Two long shafts run through a robot's forearm, from motors behind the elbow to pinions at the wrist. Please design the middle part of such a shaft. Keyed steel end pieces will be welded to it and turned to suit it; their shoulders are 811.4 mm apart. Each end piece adds 38 mm, so the whole shaft is 887.4 long, and its couplings hold it like hinges at both ends. It turns at up to 4,450 rpm and must stay clear of whirling. Peak torque is 22 N m, reversing. The flat side of another motor lies 17 mm from the shaft's centre line. It runs dry, inside a closed casting. 200 a year.

Torque is no problem here; whirling is. The critical speed of a hinged shaft rises with its radius of gyration, so metal near the axis only does harm. A solid 30 mm bar over 887 mm whirls at about 4,640 rpm, too close to 4,450. A tube of 30 x 3 has a radius of gyration of 9.6 mm instead of 7.5 and comes to about 5,900. The end pieces and couplings will take some of that away, but a useful margin stays.

The diameter of 30 leaves 2 mm to the neighbouring motor, so I don't go larger. At 22 N m the shear is 22,000 x 15 / 46,900 = 7 MPa, and plain S235 will do; it also welds well. Drawn precision tube is round and even enough to start from. It is sawn a little long, then faced square to 811.4 and deburred, so that the shoulders seat truly. The end pieces carry the chamfer for the weld, and the bead is dressed flush, as there are only 2 mm to the motor.

Drawn tube may be bowed by 1 mm over this length. At 4,450 rpm that grows to 1 / (1 - (4,450 / 5,900)²) = 2.3 mm at mid-length. The motor reaches only 200 mm along the shaft from the wrist end, where the bow is 0.65 of that, or 1.5 mm. But if the end pieces and couplings bring the critical speed down to 5,400, it is 3.1 x 0.65 = 2 mm, and the shaft strikes the motor. So it is welded between centres and then straightened to 0.05 mm.

The model, in FreeCAD:

```python
"""Shaft tube."""

import FreeCAD as App
import Part
from FreeCAD import Vector

FOREARM_LENGTH = 1200
FOREARM_REAR = -188
MOTOR_6_X = -425
SHAFT_D = 30
SHAFT_WALL = 3
WRIST_MOTOR_STUB = 40
PINION_TAIL_X = MOTOR_6_X - 34
SHAFT_GAP = 0.8
STUB_L = 26
STUB_COLLAR = 12
CONNECTING_X = FOREARM_REAR - FOREARM_LENGTH + WRIST_MOTOR_STUB + SHAFT_GAP
CONNECTING_L, TUBE_START = PINION_TAIL_X - SHAFT_GAP - CONNECTING_X, STUB_L + STUB_COLLAR

base = Vector(0, 0, TUBE_START)
length = CONNECTING_L - 2 * TUBE_START
tube = Part.makeCylinder(SHAFT_D / 2, length, base)
tube = tube.cut(Part.makeCylinder(SHAFT_D / 2 - SHAFT_WALL, length, base))

result = tube
Part.show(result)
```
